You're designing the rim of a cart's drive wheel. All positions are along the axle from the middle of the tyre; plus is toward the leg that holds the wheel.

The tyre is polyurethane, 150 mm outside, 50 wide and about 8 thick, moulded directly onto the rim. Two ball bearings, 70 × 90 × 10, sit inside with spacers between them, from -17 to +17; their outer rings turn with the wheel. A fixed flange, 104 mm in diameter, begins at +20. A drive cap closes the other side at -25: it is centred in the bearing bore and bolts on with eight M5 screws, 10 mm into the rim, on a 112 mm circle.

The wheel bears 1.2 kN, 2.9 kN at a sill, 1,070 N sideways and 80 N m. Dusty indoor floors. 120 a year.

The load turns relative to the outer rings, so they need a press fit: the bore is 89.98 mm for 90 mm rings. It runs straight from the cap's side to +17, so bearings, spacers and cap all enter one bore made in one chucking. There a lip of 85 mm bore stops the bearings. The side force shears it at only 1,070 / (π × 90 × 2) = 2 MPa.

Beyond the lip a 106 mm recess surrounds the fixed flange with 1 mm all round. That narrow, turned path keeps dust from the bearing seals.

Outside, the rim is 134 mm, which leaves the 8 mm for the tyre. A knurled band, 30 mm wide and 1.5 mm high, keys the tyre against side force and torque, so the bond doesn't work alone.

The M5 threads are 12 mm deep, with 8.5 mm of steel between each circle edge and bore or tyre. C45 is turned from thick tube, which saves boring out a solid bar.

The model, in OpenSCAD:

```openscad
// Wheel rim.

$fn = 192;

PITCH = 0.8;  // M5
CORE = 4.2;
LEAD_IN = 0.5;
PRESS = 0.02;
RIM_THREAD = 12;
WHEEL_D = 150;
WHEEL_W = 50;
TREAD_T = 8;
HUB_BEARING = [70, 90, 10];  // ball bearing 61814
BEARING_GAP = 14;
BEARING_END = BEARING_GAP / 2 + HUB_BEARING[2];
FLANGE_X = 20;
FLANGE_D = 104;
RIM_D = WHEEL_D - 2 * TREAD_T;
RIM_KEY = [1.5, 30];  // height and width of the knurled band that keys the tread
RIM_LIP = 85;
CAP_PCD = 112;
RIM_SEAT = HUB_BEARING[1] - PRESS;
SEAT_CHAMFER = 1;
eps = 0.01;

// Blind tapped hole, up the z axis, drilled three pitches deeper.
module tapped(d, depth) {
    translate([0, 0, -eps]) {
        cylinder(d = d, h = depth + eps);
        cylinder(d = CORE, h = depth + 3 * PITCH + eps);
    }
}

module rim_face() {
    polygon([
        [RIM_SEAT / 2, -WHEEL_W / 2 + SEAT_CHAMFER],
        [RIM_SEAT / 2 + SEAT_CHAMFER, -WHEEL_W / 2],
        [RIM_D / 2, -WHEEL_W / 2],
        [RIM_D / 2, -RIM_KEY[1] / 2],
        [RIM_D / 2 + RIM_KEY[0], -RIM_KEY[1] / 2],
        [RIM_D / 2 + RIM_KEY[0], RIM_KEY[1] / 2],
        [RIM_D / 2, RIM_KEY[1] / 2],
        [RIM_D / 2, WHEEL_W / 2],
        [FLANGE_D / 2 + 1 + LEAD_IN, WHEEL_W / 2],
        [FLANGE_D / 2 + 1, WHEEL_W / 2 - LEAD_IN],
        [FLANGE_D / 2 + 1, FLANGE_X - 1],
        [RIM_LIP / 2, FLANGE_X - 1],
        [RIM_LIP / 2, BEARING_END],
        [RIM_SEAT / 2, BEARING_END]
    ]);
}

difference() {
    rotate_extrude() rim_face();
    for (a = [0:45:315])
        rotate([0, 0, a])
            translate([CAP_PCD / 2, 0, -WHEEL_W / 2])
                tapped(5, RIM_THREAD);
}
```
